On a swivel drive's shaft this part clamps the inner ring of an angular contact bearing, and through it a ground shim, to hold the bearings' preload. The whole pull on the tool head also passes through it. Heights are from the bearing's end face.

- Shaft: M40 × 1 thread, usable from 0.5 to about 5.7 mm.
- Inner ring: 40 bore, about 46.6 outside. The ring, balls and cage beyond it must stay free; the balls and cage lie at least 1 mm below the end face.
- A fixed cover surrounds the part, with a 56 mm bore and its floor at 7.5 mm.
- Load: 9,000 N along the axis, besides the preload.
- It is tightened from above, along the shaft, before the cover goes on.
- Quantity: 300 a year.

Pull and preload both pass through a short fine thread, so the nut is 42CrMo4. With 5 mm engaged and half of that as shear area, 9,000 / (π × 39 × 2.5) = 29 MPa.

It is turned from tube, with thread and clamping face cut in one chucking. The face then runs true to the thread and doesn't tilt the inner ring.

That face is 47 mm across. From there a bevel widens the nut to 54 mm over 2 mm of height, so it presses the inner ring and stays off the cage and the outer ring. The 54 mm leave 1 mm all round in the cover, and a height of 6 leaves 1.5 mm above.

It is tightened along the shaft, so four 3.5 mm holes, 3 deep, take a pin spanner from above. The nut is blackened. Medium-strength thread locker on the M40 thread keeps the swings from working it loose, and still lets the spanner undo it.

The model, in CadQuery:

```python
"""Bearing nut. Holds the bearings' preload and carries the hanging head; it takes a pin spanner from above."""

import cadquery as cq

LEAD_IN = 0.5
NUT_THREAD = 40
NUT_D, NUT_H, NUT_FACE, NUT_PCD, NUT_HOLE = 54, 6, (47, 2), 47, (3.5, 3)  # bevelled, so its face bears on the inner ring only


def turned(profile):
    """The half section of a turned piece, from (diameter, z) corners."""
    return cq.Workplane("XZ").polyline([(d / 2, z) for d, z in profile]).close()


NUT_OUTSIDE = [(NUT_FACE[0], 0), (NUT_D, NUT_FACE[1]), (NUT_D, NUT_H - LEAD_IN), (NUT_D - 2 * LEAD_IN, NUT_H)]

nut = (
    turned([(NUT_THREAD, 0), *NUT_OUTSIDE, (NUT_THREAD, NUT_H)])
    .revolve(360, (0, 0, 0), (0, 1, 0))
    .faces(">Z")
    .workplane(origin=(0, 0, NUT_H))
    .polarArray(NUT_PCD / 2, 0, 360, 4)
    .hole(*NUT_HOLE)
)

result = nut
```
